A press closes an air test chamber with a lid, and this plate links the lid to the press. Positions are in mm from its centre.

- Above: two ball joints at (±30, 0), each with an M6 thread 8 deep in its foot. They press down with 393 N each at most.
- Above, in the middle: a light sleeve of 15 diameter with an M6 thread through its 6 mm floor. It must stand centred.
- Below: the lid, 95 x 50. It has blind M6 threads, 12.5 deep, at (0, ±17) and 5 mm dowels, 8 proud, at (−40, −16) and (40, 16).
- No screw may open into the chamber in the lid's underside.
- The lid must come off while joints and sleeve stay assembled.
- The press's post stands 46 behind the centre.
- Everything here moves with each stroke, so keep it light. Forty a year.

The joints can only be screwed on from below, and the lid should come off from above. So the screws go in both directions. Three M6 heads sink into the underside, at (±30, 0) and in the middle, where the lid then covers them. Two more sink into the top at (0, ±17) and run down into the lid's blind threads. The chamber is never pierced.

Each head is 6 mm high and sits 6.5 mm deep. In the middle there is also a seat for the sleeve, 15.1 mm wide and 1.5 mm deep. From a thickness of 16 mm that leaves 8 mm of metal under the sleeve, and 9.5 mm at the joints.

The outline matches the lid's 95 x 50 mm, so the press force spreads over its whole back. The dowel holes are reamed 5.1 mm, 9 mm deep, so the lid slips on and off.

Milled from aluminium flat bar, it weighs about 0.2 kg.

The model, in build123d:

```python
"""Backing plate."""

import math
from collections import namedtuple
from build123d import *

Thread = namedtuple("Thread", "d pitch core clear head key counterbore", defaults=(0, 0, 0, 0))
M6 = Thread(6, 1, 5, 6.6, 10, 5, 11)
DOWEL_SLIP = 5.1
DOWEL_PILOT, DOWEL_REAM, DOWEL_DRILL = 4.8, 9, 10.5
EDGE, CORNER, LEAD_IN = 0.5, 1, 0.3  # chamfer and corner radius of milled blocks; chamfer of hole mouths
POINT = math.tan(math.radians(31))  # height of a 118 degree drill point over its radius
NEST_W = 95
SINK_M6 = 6.5
JOINT_PITCH = 60
CENTRE_SEAT_D = 15.1
CENTRE_SEAT = 1.5
LID_W = NEST_W
LID_D = 50
BACKING_T = 16
LID_SCREWS = 34
LID_DOWELS = [(-40, -16), (40, 16)]
UP = (Align.CENTER, Align.CENTER, Align.MIN)
DOWN = (Align.CENTER, Align.CENTER, Align.MAX)
CUT = Mode.SUBTRACT
X = Vector(1, 0, 0)
Z = Vector(0, 0, 1)


def place(origin, z_dir=Z, x_dir=X):
    return Plane(origin=origin, x_dir=x_dir, z_dir=z_dir).location


def pair(pitch, middle=0):
    return middle - pitch / 2, middle + pitch / 2


def on_top(spots, z):
    return Locations(*[(x, y, z) for x, y in spots])


def beneath(spots):
    return Locations(*[place((x, y, 0), -Z) for x, y in spots])


def drilled(d, depth):
    """A blind hole that ends in the drill's point."""
    with Locations((0, 0, -depth)):
        Cylinder(d / 2, depth, align=UP, mode=CUT)
        Cone(0, d / 2, d / 2 * POINT, align=DOWN, mode=CUT)


def chamfered(d, depth):
    CounterSinkHole(d / 2, d / 2 + LEAD_IN, depth, 90)


def counterbored(thread, sink):
    CounterBoreHole(thread.clear / 2, thread.counterbore / 2, sink)


def reamed(d, depth=DOWEL_REAM):
    chamfered(d, depth)
    drilled(DOWEL_PILOT, DOWEL_DRILL)


def rim(part, end):
    """The outer edges of the top (-1) or bottom (0) face."""
    return part.faces().sort_by(Axis.Z)[end].outer_wire().edges()


BACKING_SCREWS = [(x, 0) for x in (*pair(JOINT_PITCH), 0)]

with BuildPart() as backing:
    with BuildSketch():
        RectangleRounded(LID_W, LID_D, CORNER)
    extrude(amount=BACKING_T)
    chamfer(rim(backing, -1) + rim(backing, 0), EDGE)
    with on_top([(0, y) for y in pair(LID_SCREWS)], BACKING_T):
        counterbored(M6, SINK_M6)
    with beneath(BACKING_SCREWS):
        counterbored(M6, SINK_M6)
    with Locations((0, 0, BACKING_T)):
        Hole(CENTRE_SEAT_D / 2, CENTRE_SEAT)
        Cone(CENTRE_SEAT_D / 2, CENTRE_SEAT_D / 2 + LEAD_IN, LEAD_IN, align=DOWN, mode=CUT)
    with beneath(LID_DOWELS):
        reamed(DOWEL_SLIP)

result = backing.part
```
